People who touch a servo motor in service need a warning sign on its side. The place is a painted aluminium face, 33 mm long and 59 mm high, with rounded edges at the rear and a taper of about 2°. The housing can reach roughly 100 °C and meets dust, splashes and wiping. The sign should be recognised by its shape as well as its colour, and 20,000 are needed a year.

A warning is known by its triangle, so the label is an equilateral one, with sides of 18 mm measured to the sharp corners. It is about 15 mm high and fits the 33 mm face with room to stay off the rounded edge.

Self-adhesive polyester film stands the heat and wiping that paper would not. At 0.1 mm it lies flat on the slight taper and gives a cloth little edge to catch.

The corners have a 1 mm radius, because sharp tips are where a label starts to lift. A steel-rule die cuts the outline from yellow film.

A blank yellow triangle would not say that the housing burns, so the film is printed with a black border 1 mm wide and, inside it, the hot-surface symbol W017 of ISO 7010. Both are screen-printed in a two-part ink that stands 100 °C and wiping. This is done before the die cuts, and the black runs on past the outline, so that a die slightly out of place leaves no yellow edge. The symbol's three waves rise toward one corner, and the label is stuck on with that corner up.

The model, in CadQuery:

```python
"""Warning label."""

import math
import cadquery as cq

LABEL_T = 0.1
WARNING_SIDE = 18


def polar(r, angle):
    return r * math.cos(math.radians(angle)), r * math.sin(math.radians(angle))


# Printed black on yellow: a border 1 wide and ISO 7010 W017, whose waves rise toward the corner at +y
film = (
    cq.Workplane("XY")
    .polyline([polar(WARNING_SIDE / math.sqrt(3), 90 + 120 * k) for k in range(3)])
    .close()
    .extrude(LABEL_T)
    .edges("|Z")
    .fillet(1)
)

result = film
```
